The left wing of a survey drone ends in an open section, 1,880 mm from the centreline. It needs an end piece that closes it and holds the aileron's outer bearing. 100 a year.

Positions are (y aft, z from the chord plane), in mm.

- The wing's section runs from y 95 to 326 and is 12.5% thick; its skins are 1 mm, the upper one thickening to 1.3 round the leading edge. The profile is supplied.
- A 16 mm carbon spar ends 10 beyond the wing's end at (155, 9). It must stay free to slide as the wing grows and shrinks.
- The aileron's 4 mm hinge rod reaches 10 beyond, at (270, 4.5), and needs 4 more to move. On its way out it runs forward by 3.8°. Its bush is 5.5 outside and 4 long, and must stand 1.1 out.
- A 2 mm web, its rear face 10 ahead of the hinge line, crosses the wing; stay ahead of it inside the skins.
- Stringers under the skins end 8.2 short of the wing's end.
- Stay within 2,400 of the centreline.
- Air load is about 16 N in a 2 g turn. Knocks when handled.

Sixteen newtons is little, so weight and shape decide. A double-curved, hollow end with a socket and a bearing seat inside suits PA12 powder printing: one piece, 1 mm walls, no tool. It is painted.

The tip is 220 mm long and ends 2,100 mm from the centreline. Its chord falls from 231 to 14 mm, mostly by sweeping the leading edge back, while it turns upward and rises 67 mm.

A spigot 8 mm deep with 1.5 mm walls enters the skins and is bonded there. It stops ahead of the web. A ring in it guides the spar in a 16.2 mm hole without glue, so the spar can slide. Behind the ring, a slot opens the end wall into the hollow.

For the hinge, a 9 mm boss leans forward by 3.8° with the rod, which would bind in a square bore. It has a 5.7 mm counterbore 2.9 mm deep, which leaves the bush 1.1 mm proud. Behind it a 4.6 mm bore reaches 14 mm in: 10 for the rod and 4 for its movement.

CAD program (CadQuery, mm):

```python
"""Left wing tip."""

import math
import cadquery as cq

GLUE = 0.17  # bond line between a skin and what lies inside it
BEAD = 0.4  # the same under the upper skin; round the leading edge, where that skin is thicker, 0.1 is left
PLAY = 0.2  # of a tube or tab in a laser-cut or printed hole
PRINT_WALL = 1


class Planform:
    def __init__(self, lead, lead_sweep, trail, trail_sweep, thick, camber, hinge_z):
        self.lead = lead  # y of the leading edge on the centreline
        self.lead_sweep = lead_sweep
        self.trail = trail
        self.trail_sweep = trail_sweep
        self.thick = thick  # of the chord
        self.camber = camber
        self.hinge_z = hinge_z  # hinge line over the chord plane


TIP = 1880
WING = Planform(5, 0.048, 452, -0.067, 0.125, 0.03, 4.5)
SKIN = 1
WING_TIP = [  # x, rise, cant, leading and trailing edge
    (1925, 0, 0, 97, 323), (1970, 1, 3, 101, 320), (2005, 5, 11, 110, 317), (2035, 13, 22, 131, 315),
    (2060, 26, 33, 167, 313), (2080, 43, 43, 216, 312), (2093, 58, 49, 264, 311), (2100, 67, 52, 296, 310)]
TIP_SPIGOT = 8
SPAR = (155, 9)
RIB = 2
OUTER_SPAR_X = 1160
OUTER_SPAR = (16, 13, TIP + 10 - OUTER_SPAR_X)
FLAP_CHORD = 56
HINGE_D = 4
HINGE_SEAT = 14
HINGE_BUSH = (5.5, 4.04, 4)
BUSH_PROUD = 1.1
COVE = 10


def curve(point, start, end, steps):
    """A spline through point(t), with its true direction at both ends."""
    step, near = (end - start) / steps, (end - start) * 1e-5
    ways = [(point(start + near) - point(start)) * (step / near), (point(end) - point(end - near)) * (step / near)]
    return cq.Edge.makeSpline(
        [point(start + k * step) for k in range(steps + 1)], tangents=ways, parameters=list(range(steps + 1)), scale=False)


def rod(place, d, start, end):
    """A cylinder along the Z of a place."""
    return cq.Workplane(place).workplane(offset=start).circle(d / 2).extrude(end - start)


def foil(plan, chord, u, inset=0):
    """A point (aft, up) of the section: u is 0 at the nose, 1 and -1 at the upper and lower trailing edge."""
    def outer(u):
        s = u * u
        half = 5 * plan.thick * (0.2969 * abs(u) - 0.126 * s - 0.3516 * s**2 + 0.2843 * s**3 - 0.1036 * s**4)
        return cq.Vector(chord * s, chord * 4.8 * plan.camber * s * (1 - s) * (1 - 0.35 * s) + math.copysign(chord * half + SKIN * s, u))

    way = (outer(u + 1e-6) - outer(u - 1e-6)).normalized()
    return outer(u) + cq.Vector(way.y, -way.x) * inset


def lead(plan, x):
    return plan.lead + plan.lead_sweep * x


def chord(plan, x):
    return plan.trail + plan.trail_sweep * x - lead(plan, x)


def hinge_y(plan, x):
    return lead(plan, x) + chord(plan, x) - FLAP_CHORD


def foil_point(plan, x, u, inset=0):
    p = foil(plan, chord(plan, x), u, inset)
    return cq.Vector(x, lead(plan, x) + p.x, p.y)


def foil_u(plan, x, y):
    return math.sqrt((y - lead(plan, x)) / chord(plan, x))


def foil_wire(point, under, over):
    """A section from u = under round the nose to u = over, closed by a straight line."""
    lower, upper = curve(point, under, 0, 14), curve(point, 0, over, 14)
    return cq.Wire.assembleEdges([lower, upper, cq.Edge.makeLine(upper.endPoint(), lower.startPoint())])


def rib_outline(plan, x, end, wall=0):
    """The outline of a rib at x, up to y = end."""
    def point(u):
        inset = SKIN + GLUE + wall + (BEAD - GLUE) * math.exp(-((min(u, 0) / 0.1) ** 2))
        return foil_point(plan, x, u, inset)

    under, over = (side * foil_u(plan, x, 2 * end - point(side * foil_u(plan, x, end)).y) for side in (-1, 1))
    return foil_wire(point, under, over)


def hinge(plan, x):
    """A place on the hinge line: Z along it, X aft."""
    return cq.Plane(origin=(x, hinge_y(plan, x), plan.hinge_z), xDir=(-plan.trail_sweep, 1, 0), normal=(1, plan.trail_sweep, 0))


def tip(plan, start, rows, spar, spar_d):
    """A hollow tip with a spigot that enters the skins, and the outer seat of the hinge rod."""
    def section(row, inset=0, end=1):
        x, rise, cant, front, back = row
        front += 2 * inset
        cant = math.radians(cant)

        def point(u):
            p = foil(plan, back - front, u, inset)
            return cq.Vector(x - p.y * math.sin(cant), front + p.x, rise + p.y * math.cos(cant))

        return foil_wire(point, -end, end)

    def straight(x):
        return x, 0, 0, lead(plan, x), lead(plan, x) + chord(plan, x)

    line, spigot_end = hinge(plan, start), hinge_y(plan, start) - COVE - RIB - 4
    root = cq.Workplane("YZ", origin=(start, 0, 0))

    shell = cq.Solid.makeLoft([section(row) for row in (straight(start), *rows)])
    hollow = cq.Solid.makeLoft(
        [section(row, PRINT_WALL, 0.965) for row in (straight(start + 1.2), *(r for r in rows if r[4] - r[3] > 60))])

    spigot = cq.Solid.extrudeLinear(
        rib_outline(plan, start, spigot_end),
        [rib_outline(plan, start, spigot_end - 1.5, 1.5)],
        cq.Vector(-TIP_SPIGOT, 0, 0))
    spigot = cq.Workplane(obj=spigot).union(root.center(*spar).circle(spar_d / 2 + 1.5).extrude(-TIP_SPIGOT))

    spar_hole = root.center(*spar).circle((spar_d + PLAY) / 2).extrude(TIP_SPIGOT + 1, both=True)
    slot = (
        root.center((spar[0] + spigot_end) / 2 + 5, plan.hinge_z * 1.4)
        .slot2D(spigot_end - spar[0] - 26, 12)
        .extrude(TIP_SPIGOT + 1, both=True)
    )

    return (
        cq.Workplane(obj=shell)
        .cut(cq.Workplane(obj=hollow))
        .union(spigot)
        .union(rod(line, HINGE_D + 5, 0.5, HINGE_SEAT + 1.5))
        .cut(rod(line, HINGE_D + 0.6, -1, HINGE_SEAT))
        .cut(rod(line, HINGE_BUSH[0] + PLAY, -1, HINGE_BUSH[2] - BUSH_PROUD))
        .cut(spar_hole)
        .cut(slot)
    )


result = tip(WING, TIP, WING_TIP, SPAR, OUTER_SPAR[0])
```
